Two grips on the roof of a small rescue vehicle serve to lift the roof off and to lash a load down.
- The roof is 3 mm sheet, with two ⌀5.5 holes for each grip, 128 mm apart in the direction of travel. Its underside can be reached.
- Room for four fingers: 100 mm long and 20 mm high.
- No more than 40 mm above the roof.
- Lashing: 100 kg on a 40° slope, the steepest that the vehicle climbs laden, pulls 631 N, shared by both grips, so 315 N each, lengthwise or upward.
- Outdoors in all weather, held with wet hands.
- Yearly need: 400.

The brief asks for a low grip that takes 315 N and can be screwed on from below. I bend it from 10 mm aluminium 6061 rod while the metal is soft (annealed), then solution-treat, quench and age it to T6. Ageing alone would leave it soft.

The rod's centre line is 29 above the roof. That leaves 24 for fingers and puts the top at 34. Between the legs there is 118.

An upward pull at mid-span, taken as on a simple beam, gives 315 × 128 / 4 = 10,080 N mm. A 10 mm rod has 98 mm³, so it sees 103 MPa, about two fifths of its yield.

The bends have a 16 mm centre-line radius, which leaves 13 of straight leg at each end. Each end is tapped M5 to that depth, for screws from below. An M5 × 12 screw through 3 mm of roof has 9 mm of thread in it.

The model, in build123d:

```python
"""Handle."""

from build123d import *

HANDLE_TAP = 13
HANDLE_SPAN = 128
HANDLE_HEIGHT = 29
HANDLE_D = 10
HANDLE_R = 16

half = HANDLE_SPAN / 2
with BuildPart() as part:
    with BuildLine(Plane.YZ):
        FilletPolyline((-half, 0), (-half, HANDLE_HEIGHT), (half, HANDLE_HEIGHT), (half, 0), radius=HANDLE_R)
    with BuildSketch():
        with Locations((0, -half)):
            Circle(HANDLE_D / 2)
    sweep()
    with Locations(*[Plane((0, y, 0), z_dir=(0, 0, -1)) for y in (half, -half)]):
        Hole(5 / 2, HANDLE_TAP)

result = part.part
```
